Two drive motors lie side by side in a crawler's hull. Each turns a bevel pinion on a short shaft; this part carries both shafts. 1,200 a year, in dry gas.

Datum: the pad it stands on, the middle line, and the line through two 4 mm dowels, 12.5 mm to each side, that stand 4 mm up.
- Shafts: 18 mm up, 17 mm to each side, each in two 609 bearings (24 x 7), 28 mm over both. The front faces are 15 mm ahead of the dowels.
- Load: 780 N on each pinion, 29 mm ahead of the dowels, up or down; both the same way when driving straight.
- M5 threads in the pad, on the middle line: 27 mm ahead and 8 mm behind.
- On top, 38 mm up, a tray and two M3 posts, 22 mm to each side and 8 mm ahead. The tray has a 10 mm hole over the rear M5 thread, for the screw's head.
- Free floor: to 35 mm ahead; beyond 24 mm, gears leave only 22 mm to each side. The ends of two gear pins, 8 mm ahead and 18 mm up, leave 33 mm to each side. Clutches start 15.5 mm behind.

Driving straight, both pinions push the same way, so up to 1,560 N tries to lift the block ahead of its body. A screw under the body alone would let it rock. A toe 5.5 mm thick therefore runs forward to the front M5 screw, within about 2 mm of the tooth forces' line. It is 42 mm wide there, to pass between the gears.

The block is milled from 6061; without the toe it measures 65 x 38 x 30 mm. Both 24 mm bores are cut from the front in one setting, 28 mm deep, so each shaft's bearings line up. A 2 mm lip at the rear stops the outer rings. The bores leave 10 mm between them: the rear M5 screw passes there, and an M4 thread in the front face takes one 12 mm washer that overlaps both front rings by 1 mm. One screw thus keeps both shafts.

Dowel holes of 4.02 mm set the mesh without adjustment. Two M3 threads on top take the posts.

CAD program (CadQuery, mm):

```python
"""Pinion block. Ahead is -y, up is +z; the point on the pad midway between the dowels is at (0, -76, 82)."""

import cadquery as cq

PITCH = {2: 0.4, 2.5: 0.45, 3: 0.5, 4: 0.7, 5: 0.8, 6: 1.0}  # ISO 261 coarse
TIGHT = 0.01  # an M7 seat is this much under its bearing
CLEAR = {2: 2.4, 2.5: 2.9, 3: 3.4, 4: 4.5, 5: 5.5, 6: 6.6}  # ISO 273 medium
AXLE_Z = 100
MOTOR_X = 17
BLOCK_X, BLOCK_LOW, BLOCK_TOP, POST_X, PAD_X = 32.5, 82, 120, 22, 21
PINION_BLOCK_Y = -76
PINION_BLOCK_T = 30
TOE_FRONT = -110
TOE_T = 5.5
TOE_BOLT_Y = -103
HEEL_BOLT_Y = -68
DOWEL_X = 12.5
DOWEL_FIT = 4.02
PINION_FRONT, PINION_SEAT, POST_Y = PINION_BLOCK_Y - PINION_BLOCK_T / 2, 28, -84


def tapped(places, size, depth):
    """Blind tapped holes: the thread to depth, and the tap drill below it."""
    return places.cboreHole(size - PITCH[size], size, depth, depth + 2 * PITCH[size])


top = cq.Workplane("XY", origin=(0, 0, BLOCK_TOP))
toe_top = cq.Workplane("XY", origin=(0, 0, BLOCK_LOW + TOE_T))
pad = cq.Workplane(cq.Plane(origin=(0, PINION_BLOCK_Y, BLOCK_LOW), xDir=(1, 0, 0), normal=(0, 0, -1)))
front = cq.Workplane("XZ", origin=(0, PINION_FRONT, AXLE_Z))

toe = (
    cq.Workplane("XY", origin=(0, 0, BLOCK_LOW))
    .moveTo(0, TOE_FRONT)
    .lineTo(PAD_X - 2, TOE_FRONT)
    .tangentArcPoint((PAD_X, TOE_FRONT + 2), relative=False)
    .lineTo(PAD_X, PINION_FRONT - 7.5)
    .tangentArcPoint((PAD_X + 7.5, PINION_FRONT), relative=False)
    .lineTo(BLOCK_X, PINION_FRONT)
    .lineTo(BLOCK_X, PINION_FRONT + 1)
    .lineTo(0, PINION_FRONT + 1)
    .close()
    .extrude(TOE_T)
    .mirror("YZ", union=True)
)

block = (
    cq.Workplane("XY", origin=(0, PINION_BLOCK_Y, BLOCK_LOW))
    .box(2 * BLOCK_X, PINION_BLOCK_T, BLOCK_TOP - BLOCK_LOW, centered=(True, True, False))
    .union(toe)
)

block = block.copyWorkplane(top).pushPoints([(0, HEEL_BOLT_Y)]).hole(CLEAR[5])
block = block.copyWorkplane(toe_top).pushPoints([(0, TOE_BOLT_Y)]).hole(CLEAR[5])

# Two dowels in the pad locate it.
block = (
    block.copyWorkplane(pad)
    .pushPoints([(-DOWEL_X, 0), (DOWEL_X, 0)])
    .cskHole(DOWEL_FIT, DOWEL_FIT + 0.8, 90, 4.7)
)

block = tapped(block.copyWorkplane(top).pushPoints([(-POST_X, POST_Y), (POST_X, POST_Y)]), 3, 6)

# two 609 bearings
block = (
    block.copyWorkplane(front)
    .pushPoints([(-MOTOR_X, 0), (MOTOR_X, 0)])
    .cboreHole(19, 24 - TIGHT, PINION_SEAT)
)

block = tapped(block.copyWorkplane(front).pushPoints([(0, 0)]), 4, 8.5)

result = block
```
